Under each wing of a foam model glider, a servo and its lead lie in open pockets that must be closed smoothly against the airflow. Take the wing root as y = 0 and the middle of the lead's groove as x = 0, aft positive. The groove is 5 mm wide and runs out from the root. The servo's pocket spans x = -2.5 to 31 mm and starts at y = 284 mm. The servo's arm swings at y = 314 mm and must stay free. The surface is flat foam, and suction is under 1 N. The cover must come off when a servo is changed. Left and right wings are mirror images, and we need 12,000 covers a year. Tooling money is short.

With less than a newton on it, the cover can be a sticker: 0.3 mm PET film with adhesive, cut by a steel-rule die. A moulded lid over 300 mm long would need a costly mould and clips in soft foam.

One L-shaped piece covers both pockets. The leg is 11.6 mm wide, so over most of its length it holds on 3.3 mm of foam on each side of the groove. The pad is 40 x 31 mm and has about 3 mm of foam to hold on at three sides of the servo's pocket. It starts 1 mm from the root and stops at y = 312, short of the arm.

The film is flat, so the same cut serves both wings when it is turned over, with the adhesive on the other face. All corners have a 1.5 mm radius; a sharp one would lift first.

CAD program (CadQuery, mm):

```python
"""Servo cover. Here y = 0 is the aircraft's middle; the wing root lies at y = 27."""

import cadquery as cq

WING_ROOT = 27
COVER_T = 0.3
COVER_R = 1.5
COVER_LEG_W, COVER_PAD, COVER_END = 11.6, (40, 31), 339


def cover_outline(grow=0):
    """One sticker covers the lead's channel and the servo; x = 0 is the channel."""
    front, pad = -COVER_LEG_W / 2 - grow, COVER_END - COVER_PAD[1] - grow
    return [(front, WING_ROOT + 1 - grow), (-front, WING_ROOT + 1 - grow), (-front, pad), (front + COVER_PAD[0] + 2 * grow, pad),
            (front + COVER_PAD[0] + 2 * grow, COVER_END + grow), (front, COVER_END + grow)]


corners = cover_outline()

cover = (
    cq.Workplane("XY")
    .polyline(corners)
    .close()
    .extrude(COVER_T)
    .edges("|Z")
    .fillet(COVER_R)
)

result = cover
```
